This panel closes the back of a robot's sheet-metal pedestal and is also the operator's console. Datum: floor and cabinet centreline. It fits between sides 374 apart, under a roof whose inner face is at z = 901, with 48 mm inside corners. The cabinet's back is upright to z = 603, then leans forward 152 mm over 300 of height.

On the slope go a touch screen (body 259 x 177, four M4 clearance holes at ±140 and ±75 from its middle) and six 22 mm control devices with Ø29 collars; the main switch has a Ø44 knob and the stop button a Ø40 one. Low on the upright part go five 22 mm sockets, a 22 mm mains gland and an M6 earth stud.

Service people must get electrical units out from behind it, the largest 220 wide and 158 tall, at z = 686 to 844 behind the slope, and another 306 tall, behind the upright part. A lift-off door will cover that opening. Indoor, dusty; 100 a year.

Console and back are one laser-cut sheet of 2 mm DC01 with a single bend at the knee, so no weld crosses the face that the operator sees. The panel is 373.6 wide, 0.2 mm short of each side for welding. The slope leans 27° and is 334 mm long.

The service opening is 280 x 453, from z = 125 to 578. That passes the 306 mm unit and leaves 47 mm of sheet at each side. The 220 mm unit hangs 108 mm above this opening; with the screen off, it is unscrewed and taken out through the screen's opening, which is 262 x 180. M4 threads would not hold in 2 mm sheet, so the door's six screws and the screen's four get clinch nuts in Ø5.4 holes.

The six controls sit in one row, 48 mm up the slope at 56 mm pitch, which leaves 14 mm even between the two large knobs. The screen is above them, so a hand on the buttons does not cover it. The sockets stand at z = 70 with 46 mm pitch, below the door. The panel is powder coated with the hood.

CAD program (OpenSCAD, mm):

```openscad
// Rear panel.

$fn = 96;

CAB_REAR = -602;
CAB_W = 378;
CAB_H = 903;
CAB_R = 50;
SLOPE_RUN = 152;
SLOPE_FALL = 300;
SHEET = 2;
DOOR_W = 280;
DOOR_Z = [125, 578];
DOOR_LAP = 20;
SCREEN = [262, 180];  // along the slope
SCREEN_AT = 185;
BUTTON_AT = 48;
BUTTON_PITCH = 56;
INLET = [-145, 70];
HOOD_STUD = [140, 70];
PORT_Z = 70;  // the sockets for the cell, under the door
PORT_PITCH = 46;

function corners(length, width) =
    [for (s = [[1, 1], [-1, 1], [-1, -1], [1, -1]]) [s[0] * length / 2, s[1] * width / 2]];

SLOPE_ANGLE = atan2(SLOPE_RUN, SLOPE_FALL);
KNEE_Z = CAB_H - SLOPE_FALL;
WELD_GAP = 0.2;
END_W = CAB_W - 2 * (SHEET + WELD_GAP);
CONSOLE_L = (SLOPE_FALL - SHEET - WELD_GAP) / cos(SLOPE_ANGLE);
CONSOLE_CORNER = CAB_R + 3;
CONTROLS = ["Main switch", "Stop button", "Reset button", "Pause button", "Start button", "Release button"];
BUTTONS = [for (k = [0 : len(CONTROLS) - 1]) [BUTTON_PITCH * (k - (len(CONTROLS) - 1) / 2), BUTTON_AT]];
PORTS = ["Network socket", "Signal socket", "Signal socket", "Signal socket", "Safety socket"];  // the three in the middle: conveyor, left and right pallet
PORT_SPOTS = [for (k = [0 : len(PORTS) - 1]) [PORT_PITCH * (k - (len(PORTS) - 1) / 2), PORT_Z]];
SCREEN_SCREWS = [for (p = corners(SCREEN[0] + 18, SCREEN[1] - 30)) p + [0, SCREEN_AT]];
DOOR_MID = (DOOR_Z[0] + DOOR_Z[1]) / 2;
DOOR_SCREWS = [for (side = [-1, 1], z = [DOOR_Z[0], DOOR_MID, DOOR_Z[1]]) [side * (DOOR_W + DOOR_LAP) / 2, z]];
PANEL_HOLE = 22.5;
CLINCH_HOLE = 5.4;
STUD_HOLE = 6;

BEND_R = 2 * SHEET;  // outside of the knee
BEND_STEPS = 12;
eps = 0.01;

// An arc round the knee, from the upright face to the slope.
function bend(r) = [for (k = [0 : BEND_STEPS])
    let (a = SLOPE_ANGLE * k / BEND_STEPS)
    [CAB_REAR + BEND_R - r * cos(a), KNEE_Z - BEND_R * tan(SLOPE_ANGLE / 2) + r * sin(a)]];

function reversed(points) = [for (k = [len(points) - 1 : -1 : 0]) points[k]];

module rounded_rectangle(size, r) {
    offset(r = r) square([size[0] - 2 * r, size[1] - 2 * r], center = true);
}

module holes(spots, d) {
    for (p = spots) translate(p) circle(d = d);
}

// The bent sheet, seen from the side.
module section() {
    top = [CAB_REAR, KNEE_Z] + CONSOLE_L * [sin(SLOPE_ANGLE), cos(SLOPE_ANGLE)];
    polygon(concat(
        [[CAB_REAR, 0]],
        bend(BEND_R),
        [top, top + SHEET * [cos(SLOPE_ANGLE), -sin(SLOPE_ANGLE)]],
        reversed(bend(BEND_R - SHEET)),
        [[CAB_REAR + SHEET, 0]]
    ));
}

// Cuts a face drawing through the sheet; y runs up the face.
module cut(z, angle) {
    translate([CAB_REAR, 0, z])
        rotate([0, angle, 0])
            rotate([90, 0, -90])
                translate([0, 0, -SHEET - eps])
                    linear_extrude(SHEET + 2 * eps)
                        children();
}

// The slope, from the knee up.
module console_openings() {
    translate([0, SCREEN_AT]) rounded_rectangle(SCREEN, 2);
    holes(BUTTONS, PANEL_HOLE);
    holes(SCREEN_SCREWS, CLINCH_HOLE);
    for (side = [0, 1])
        mirror([side, 0])
            translate([END_W / 2 - CONSOLE_CORNER, CONSOLE_L - CONSOLE_CORNER])
                difference() {
                    square(CONSOLE_CORNER + 1);
                    circle(CONSOLE_CORNER, $fn = 240);
                }
}

// From the floor up to the knee.
module rear_openings() {
    translate([0, DOOR_MID]) rounded_rectangle([DOOR_W, DOOR_Z[1] - DOOR_Z[0]], 8);
    holes(concat([INLET], PORT_SPOTS), PANEL_HOLE);
    holes([HOOD_STUD], STUD_HOLE);
    holes(DOOR_SCREWS, CLINCH_HOLE);
}

difference() {
    rotate([90, 0, 0]) linear_extrude(END_W, center = true) section();
    cut(0, 0) rear_openings();
    cut(KNEE_Z, SLOPE_ANGLE) console_openings();
}
```
